Design the pad that ends the opening stroke of a pneumatic gripper. A bronze cross bar rises at up to about 160 mm/s and presses it against the roof of a pocket.

- The pocket is 20 mm wide and 44 mm long with full-round ends; its roof is flat.
- The bar's flat head is 18 mm wide and 43 mm long, also round-ended, with a 9.5 mm hole in its middle. It should first touch 4.0 mm below the roof.
- From there the bar may travel at most 1.2 mm before the piston strikes metal.
- Push: 1.4 kN at 5.5 bar, 2.1 kN at 8.3 bar.
- Oil mist; about 800,000 strokes a year.
- The pad must stay in the pocket when the bar drops away.
- 500 a year.

The 4 mm gap sets the thickness, so the outline and the rubber are what I can choose. A round-ended pad of 19.5 × 38 mm drops into the pocket with 0.25 mm at each flank. The 3 mm left at each end gives the rubber somewhere to bulge.

About 550 mm² of it meets the bar's head, so the pressure is 2,130 N / 550 mm² = 3.9 MPa at 8.3 bar. That calls for a hard grade of nitrile, around 90 Shore A, which also stands the oil. Whether it stays within 1.2 mm on impact has to be tested.

The shape is flat with square edges, so a steel-rule die cuts it from strip in one stroke. Its whole upper face is free for bonding to the roof.

CAD program (FreeCAD, mm):

```python
"""Bumper."""

import FreeCAD as App
import Part
from FreeCAD import Vector

BUMPER_W, BUMPER_L, BUMPER_T = 19.5, 38, 4

r = BUMPER_W / 2
y = BUMPER_L / 2 - r  # centre of the end arcs

outline = Part.Wire([
    Part.LineSegment(Vector(r, -y, 0), Vector(r, y, 0)).toShape(),
    Part.Arc(Vector(r, y, 0), Vector(0, y + r, 0), Vector(-r, y, 0)).toShape(),
    Part.LineSegment(Vector(-r, y, 0), Vector(-r, -y, 0)).toShape(),
    Part.Arc(Vector(-r, -y, 0), Vector(0, -y - r, 0), Vector(r, -y, 0)).toShape(),
])
bumper = Part.Face(outline).extrude(Vector(0, 0, BUMPER_T))

result = bumper
Part.show(result)
```
